Below the cabinet of a medical cart, a cover hides the left side of the steel chassis. Take the cabinet's front, the cart's centre plane and the floor as datums. The cover joins a nose cover 10 mm ahead, 101 mm high and 210 mm out to its side, and a right-hand cover at the centre plane; above it the cabinet shell starts at 157.5 mm, 420 mm wide with 50 mm corners. The steel side plate has its outer face 205.5 mm out, an M4 thread 154 mm back and 49 mm up, and a rear edge that slopes from 194 mm back at 34 mm height to 276 mm back at 157 mm. It meets shoes, wheels' dirt and disinfectant. Yearly need: two.

The shape has to blend a low nose into a rounded cabinet, which sheet metal does badly and which needs no tool when printed. I choose laser-sintered PA12 with a 3 mm wall, filled and painted.

Its upper part continues the cabinet's outline, with the same 50 mm corner, and ends at 157 mm, leaving a 0.5 mm joint under the shell. The nose's top skin runs in round that corner. The lower edge is 30 mm above the floor.

At the rear I slope the edge with the steel plate and carry it about 5 mm past, so the plate's edge is hidden from the side. A flange, 10 mm deep along the centre plane, gives the right-hand cover a glue face.

One M4 screw holds the side, through a 5 mm hole that lets the cover float. A conical pad behind it fills the 1.5 mm gap to the steel and rides over the plate's edge during fitting.

The model, in build123d:

```python
"""Left skirt."""

from functools import cache
from build123d import *

HALF_WIDTH = 210
DEPTH = 425
CORNER = 50
SHELL = 3
GAP, COVER_HOLE = .5, 5  # covers float on their M4 screws, which takes up the welded frame's error
SILL_Z = 30
DECK_Z = 157
RIB_DEPTH = 10
NOSE_Y, NOSE_Z, NOSE_RISE, NOSE_SEAM = -325, 93, 8, -10
LEG_X, LEG_BOW = 150, 55
NOSE_RIBS = (0, 100)  # in the nose cover only; this cover has none
SKIRT_Y = (197, 281)  # its rear edge, at sill and deck
SKIRT_SCREWS = [(-29, 49), (154, 49)]
PLATE = 12
FLOOR_Z = 34
COVER_ROOM, AXLE_SPACER = 1.5, (22, 6)  # gap between cover and steel side plate; a wheel's spacer, whose hole is in the nose cover only
AXLE_AT = (-296, 50)


def outline(points):
    """A face through the points. A third number rounds that corner."""
    with BuildSketch() as sketch:
        Polygon(*[p[:2] for p in points], align=None)
        for p in points:
            if len(p) > 2 and p[2]:
                fillet(sketch.vertices().sort_by_distance((p[0], p[1], 0))[0], p[2])
    return sketch.sketch


def box(x0, x1, y0, y1, radius=0):
    return outline([(x0, y0, radius), (x1, y0, radius), (x1, y1, radius), (x0, y1, radius)])


def disc(d, x=0, y=0):
    return Face(Wire.make_circle(d / 2, Plane((x, y, 0))))


def pad(sketch, start, end, plane=Plane.XY, mode=Mode.ADD):
    extrude(plane.offset(start) * sketch, end - start, dir=plane.z_dir, mode=mode)


def plain(d, depth, lead=0):
    return [(d / 2 + lead, 0), (d / 2, lead), (d / 2, depth), (0, depth)] if lead else [(d / 2, 0), (d / 2, depth), (0, depth)]


def holes(shape, spots, level, way=-1, plane=Plane.XY):
    """Holes of one shape (radius, depth) that enter at a level of the plane and run along way."""
    tool = Solid.revolve(Face(Wire.make_polygon([(0, 0, 0), *[(r, 0, way * depth) for r, depth in shape]])), 360, Axis.Z)
    add([plane.location * Pos(x, y, level) * tool for x, y in spots], mode=Mode.SUBTRACT)


ACROSS = Plane.YZ  # sketch y and z; levels are x


def bow(side_x, front, back):
    """A plan with two legs in front and a bow between them."""
    return [(-side_x, back), (-side_x, front), (-LEG_X, front, 60), (0, front + 1.4 * LEG_BOW, 150), (LEG_X, front, 60), (side_x, front), (side_x, back)]


def cabinet_plan(inset, half=HALF_WIDTH, corner=CORNER, back=DEPTH):
    return outline([(inset - half, back), (inset - half, inset, corner - inset), (half - inset, inset, corner - inset), (half - inset, back)])


@cache
def base_body(inset):
    """The low nose and the skirt under the cabinet, less inset all round; open below, behind and toward the cabinet."""
    plan = bow(HALF_WIDTH - inset, NOSE_Y + inset, CORNER + 20)
    plan[1], plan[5] = (*plan[1], 14 - inset), (*plan[5], 14 - inset)
    top = Plane((0, NOSE_Y, NOSE_Z - inset), z_dir=(0, NOSE_RISE / NOSE_Y, 1))
    with BuildPart() as nose:
        pad(outline(plan), SILL_Z, DECK_Z)
        split(bisect_by=top, keep=Keep.BOTTOM)
        if inset < RIB_DEPTH:
            fillet([e for e in nose.faces().sort_by(Axis.Z)[-1].edges() if e.center().Y < CORNER], 5 - inset)
    with BuildPart() as part:
        pad(cabinet_plan(inset), SILL_Z, DECK_Z)
        split(bisect_by=Plane((0, SKIRT_Y[0], SILL_Z), z_dir=(0, DECK_Z - SILL_Z, SKIRT_Y[0] - SKIRT_Y[1])), keep=Keep.BOTTOM)
        add(nose.part)
    return part.part


side = -1
y0 = NOSE_SEAM
y1 = DEPTH

with BuildPart() as rib:
    add(base_body(0))
    add(base_body(RIB_DEPTH), mode=Mode.SUBTRACT)
    pad(box(0, SHELL, y0, y1), SILL_Z, DECK_Z, mode=Mode.INTERSECT)
with BuildPart() as part:
    add(base_body(0))
    add(base_body(SHELL), mode=Mode.SUBTRACT)
    pad(box(0, HALF_WIDTH + 1, y0, y1), SILL_Z, DECK_Z, mode=Mode.INTERSECT)
    add(rib.part)
    for x in NOSE_RIBS if y1 <= NOSE_SEAM else ():
        with BuildPart():
            add(base_body(0))
            pad(box(x, x + SHELL, y0, y1), FLOOR_Z + PLATE + GAP, DECK_Z, mode=Mode.INTERSECT)
    for y, z in SKIRT_SCREWS:
        if y0 < y < y1:  # a pad that rides up on the steel side plate as the wall flexes
            extrude(ACROSS.offset(HALF_WIDTH - SHELL) * disc(20, y, z), -COVER_ROOM, taper=60)
    holes(plain(COVER_HOLE, SHELL + COVER_ROOM), SKIRT_SCREWS, HALF_WIDTH, plane=ACROSS)
    holes(plain(AXLE_SPACER[0] + 2, SHELL), [AXLE_AT], HALF_WIDTH, plane=ACROSS)
    if side < 0:
        mirror(about=Plane.YZ, mode=Mode.REPLACE)

result = part.part
```
